The cup carrier of a vending kiosk gets its wires through a small drag chain that rolls beside it. The chain's moving end has to be tied to the carrier's upright column.

- Datum: the column's centre line, on its flat rear face, at the height of the chain's upper run.
- The column is aluminium, 60 mm wide and 10 mm thick. It has M4 threads 8 mm to either side of the centre line, at datum height.
- The chain is 20 x 20 mm. Its upper run comes past the column from the front, parallel to the carrier's travel, square to the column's face, centred 70 mm to the side of the datum. It ends about level with the rear face.
- Four leads of 4 mm leave the chain's end and must go on past the bracket, protected from sharp edges.
- The chain pushes and pulls with about 5 N along the travel.
- Damp food chamber, wiped clean.
- 200 a year.

Threads and chain end lie at one height and both square to the same face, so a flat strip reaches from one to the other; a bend is needed only to hold the chain. It is 100 x 30 mm, laser-cut from 1.5 mm 304, which needs no coating in the damp chamber.

When the chain pulls, the strip bears on the column's edge and its free length is 40 mm, from there to the chain's centre. When the chain pushes, the strip lifts off that edge and bends from the nearer screw, 62 mm from the chain's centre. There 5 N gives 5 x 62 / ((30 - 4.5) x 1.5² / 6) = 32 MPa and about 0.3 mm of bend, so thin sheet is enough.

A 20 mm hole faces the chain's end. It takes a standard push-in rubber grommet, through which the four leads pass without touching an edge. It leaves 5 mm of steel above and below. The flat strip has no room for the screws of the chain's end link: the grommet's rim is 26 mm wide and leaves 2 mm of strip above and below. A flat strip alone would leave the chain untied, so a tab, 20 mm wide and 30 mm long, is bent forward under the chain from the strip's lower edge. The tab's upper face lies 18 mm below the datum. The bend then starts 1.5 mm below the strip's edge and needs no relief cuts, and the end link stands on 8 mm spacers. The chain's 5 N act 18 mm above the tab and give 5 x 18 / (20 x 1.5² / 6) = 12 MPa at its bend.

Two stainless M3 screws hold the end link, through 3.4 mm holes in the tab on the chain's centre line, 10 and 20 mm in front of the column's rear face. Their low, round heads lie inside the link, where the leads pass, and their nuts under the tab. The brief doesn't give the end link's own holes, so the chain's designer is asked for a link with two 3.4 mm holes at these places, drilled if need be.

Two 4.5 mm holes match the column's threads. Two screws side by side also stop the strip from turning.

The model, in OpenSCAD:

```openscad
// Chain bracket. The brief's datum lies at x = -85, y = 0, z = 446.5; x runs along the carrier's travel, z up.

$fn = 96;
eps = 0.01;

T = 1.5;  // sheet of the strip, and of the deck below, from which the heights are counted
PIPE_WAY_D = 20;
CLEAR_3 = 3.4;
CLEAR_4 = 4.5;
DECK = 380;
PIVOT = [230, 215];
BED_Z = DECK + T;
COLUMN_X = -75;
COLUMN_T = 10;
CHAIN_Y = 145;
CHAIN_D = 20;
CHAIN_R = 27;

CHAIN_HIGH = BED_Z + 1 + CHAIN_D / 2 + 2 * CHAIN_R;
CHAIN_SCREWS = [-8, 8];
LINK_SPACER = 8;  // under the chain's end link
LINK_SCREWS = [10, 20];  // its screws, from the column's rear face
TAB_W = 20;
TAB_L = 30;
TAB_Z = CHAIN_HIGH - CHAIN_D / 2 - LINK_SPACER;

rear = COLUMN_X - COLUMN_T - T;
front = COLUMN_X - COLUMN_T;
edge = CHAIN_HIGH - 15;
y = CHAIN_Y - PIVOT[1];

function arc(centre, r, from, to, steps = 24) =
    [for (i = [0:steps])
        let (a = from + (to - from) * i / steps)
        centre + r * [cos(a), sin(a)]];

module rect(u0, u1, v0, v1, r) {
    offset(r = r) offset(delta = -r)
        translate([u0, v0]) square([u1 - u0, v1 - v0]);
}

module strip() {
    translate([rear, 0, 0]) rotate([90, 0, 90])
        linear_extrude(T)
            rect(y - 15, 15, CHAIN_HIGH - 15, CHAIN_HIGH + 15, 4);
}

// the tab, whose bend starts below the strip's edge
module tab() {
    bend = [front + T, TAB_Z + T];
    translate([0, y + TAB_W / 2, 0]) rotate([90, 0, 0])
        linear_extrude(TAB_W)
            polygon(concat(
                [[rear, edge + T]],  // runs up into the strip
                arc(bend, 2 * T, 180, 270),
                [[front + TAB_L, TAB_Z - T], [front + TAB_L, TAB_Z]],
                arc(bend, T, 270, 180),
                [[front, edge + T]]
            ));
}

module strip_hole(y, d) {
    translate([rear - eps, y, CHAIN_HIGH]) rotate([0, 90, 0])
        cylinder(d = d, h = T + 2 * eps);
}

// takes the drag chain's moving end
module chain_bracket() {
    difference() {
        union() {
            strip();
            tab();
        }
        strip_hole(y, PIPE_WAY_D);
        for (v = CHAIN_SCREWS) strip_hole(v, CLEAR_4);
        for (u = LINK_SCREWS)
            translate([front + u, y, TAB_Z - T - eps])
                cylinder(d = CLEAR_3, h = T + 2 * eps);
    }
}

chain_bracket();
```
